Two parallel beams of 127 mm square tube carry a robot's top plate, with their centre lines 590 mm apart and their tops level. This part joins them under the plate, one on each side of a 390 mm round service opening that must stay clear, and helps to support the plate. When the robot swings at full speed, it pushes the pair sideways with about 4 kN, 507 mm above the floor. The finished stand is painted and hosed down. Yearly need: 800.

The gap between the beams' inner faces is 590 − 127 = 463 mm, and that is the length, with both ends sawn square. The section is the beams' own 127 mm square S235 tube with 6.35 mm walls. Its top then lies level with theirs, and the plate rests on all four without packing.

Strength doesn't decide the section. If two cross beams take the whole sway at their four ends, each end sees 4 kN × 0.507 m / 4 = 0.51 kN m. On 111 cm³ that is about 5 MPa. The depth goes into stiffness, and into long welds at the ends.

Those welds close the tube completely. A 6 mm hole halfway along one side lets hot air out during welding. It is fitted facing down, so that water doesn't collect inside.

CAD program (CadQuery, mm):

```python
"""Cross beam."""

import cadquery as cq

TUBE = 127
TUBE_WALL = 6.35
PORTAL_X = 295
CROSS_L = 2 * PORTAL_X - TUBE
VENT_D = 6

bore = (
    cq.Workplane("XY")
    .rect(TUBE - 2 * TUBE_WALL, TUBE - 2 * TUBE_WALL)
    .extrude(CROSS_L)
    .edges("|Z")
    .fillet(TUBE_WALL)
)

vent = (
    cq.Workplane("YZ", origin=(TUBE / 2, 0, CROSS_L / 2))
    .circle(VENT_D / 2)
    .extrude(-(TUBE_WALL + 1))
)

piece = (
    cq.Workplane("XY")
    .rect(TUBE, TUBE)
    .extrude(CROSS_L)
    .edges("|Z")
    .fillet(2 * TUBE_WALL)
    .cut(bore)
    .cut(vent)
)

result = piece
```
